- Plain display lens for an eyeglass frame. It keeps the rim in shape until an optician fits a prescription lens.
- It sits in a steel rim with a V groove of 110 degrees, 0.5 mm deep. A screw draws the rim shut round it, to a gap of 0.1 mm at its one split.
- Groove floor, from the lens centre with x toward the temple and z up: six tangent 60-degree arcs, radii 16, 36.5, 16, 27.5, 25 and 27.5 mm. They start at x 26.3, z 5.9, where the normal points 3 degrees above x. The flat outline is laid on a 130 mm sphere.
- It must not rattle or turn between -10 and 50 °C. The only load is the rim's grip.
- Clear, without visible distortion, at most 4 g.
- Yearly need: 50,000, and 50,000 mirrored.

Clear acrylic, injection moulded, is cheap and light enough: about 1,870 mm² × 1.5 mm × 0.00118 g/mm³ = 3.3 g. The thickness is an even 1.5 mm on the 130 mm sphere, which fills evenly and does not act as a strong lens.

The edge is a 110-degree V to match the groove, made 0.05 mm larger all round so that the closing rim clamps it. In the cold it shrinks against the steel by 54 millionths × 30 degrees × 25 mm = 0.04 mm, so it still touches, though only just.

The ridge is blunted to a 0.3 mm land. It stays about 0.05 mm off the groove's floor, and the two flanks do the gripping. The land also gives the mould a place to part, and the gate goes on the edge, where the rim hides it. The outline is not a circle, so the lens needs no key against turning.

The model, in CadQuery:

```python
"""Left lens."""

import cadquery as cq
import math

LENS_R, LENS_T = 130, 1.5
OUTLINE_RADII, OUTLINE_STEP = (16, 36.5, 16, 27.5, 25, 27.5), 60
OUTLINE_START, OUTLINE_ANGLE = (26.3, 5.9), 3
RIM_CANT = 11    # against the sphere, so that the groove lies square to the lens's axis
BEVEL_ANGLE, BEVEL_LAND = 110, 0.3    # the opticians' standard V, of lens and groove
BEVEL_GRIP = 0.05    # the lens is so much larger all round; it shrinks by 0.04 at -10 C
SPHERE_CENTRE = cq.Vector(0, LENS_R, 0)
JOINTS = [OUTLINE_ANGLE + OUTLINE_STEP * k for k in range(len(OUTLINE_RADII) + 1)]


def on_sphere(p):
    """The point p = x + iz of the flat outline, laid on the lens's sphere; arcs stay arcs."""
    k = 1 / (1 + abs(p) ** 2 / (2 * LENS_R) ** 2)
    return cq.Vector(k * p.real, 2 * LENS_R * (1 - k), k * p.imag)


def on_rim(angle):
    """A place on the floor of the groove, in the middle of the wire: x outward, y rearward, z along the wire."""
    angle = OUTLINE_ANGLE + (angle - OUTLINE_ANGLE) % 360
    turns = [math.radians(min(joint, angle)) for joint in JOINTS]
    ways = [complex(math.cos(t), math.sin(t)) for t in turns]
    p = complex(*OUTLINE_START) + sum(r * (b - a) for r, a, b in zip(OUTLINE_RADII, ways, ways[1:]))
    out = on_sphere(p + ways[-1] / 1000) - on_sphere(p - ways[-1] / 1000)
    along = out.cross(SPHERE_CENTRE - on_sphere(p))
    return cq.Plane(on_sphere(p), out, along).rotated((0, 0, -RIM_CANT))


def rim_path():
    """The closed outline, one arc for each of its lengths."""
    return cq.Wire.assembleEdges([
        cq.Edge.makeThreePointArc(*(on_rim(t).origin for t in (a, (a + b) / 2, b)))
        for a, b in zip(JOINTS, JOINTS[1:])
    ])


def vee(apex, y):
    """A point on a flank of the standard V."""
    return apex - abs(y) / math.tan(math.radians(BEVEL_ANGLE / 2)), y


def make_left_lens():
    """A demo lens of even thickness; both flanks of its bevel lie in the groove, and its blunt ridge clears the floor."""
    wheel = (
        cq.Workplane(on_rim(OUTLINE_ANGLE))
        .polyline([
            *(vee(BEVEL_GRIP, y) for y in (LENS_T, BEVEL_LAND / 2, -BEVEL_LAND / 2, -LENS_T)),
            (1, -LENS_T),
            (1, LENS_T),
        ])
        .close()
        .sweep(rim_path(), transition="transformed")
    )
    centre = cq.Workplane("XY", origin=SPHERE_CENTRE.toTuple())
    lens = (
        centre.sphere(LENS_R + LENS_T / 2)
        .cut(centre.sphere(LENS_R - LENS_T / 2))
        .intersect(cq.Workplane("XY").box(80, 20, 80))
        .cut(wheel)
    )
    lens = lens.solids(cq.selectors.NearestToPointSelector((0, 0, 0))).val()
    return cq.Workplane(obj=lens)


result = make_left_lens()
```
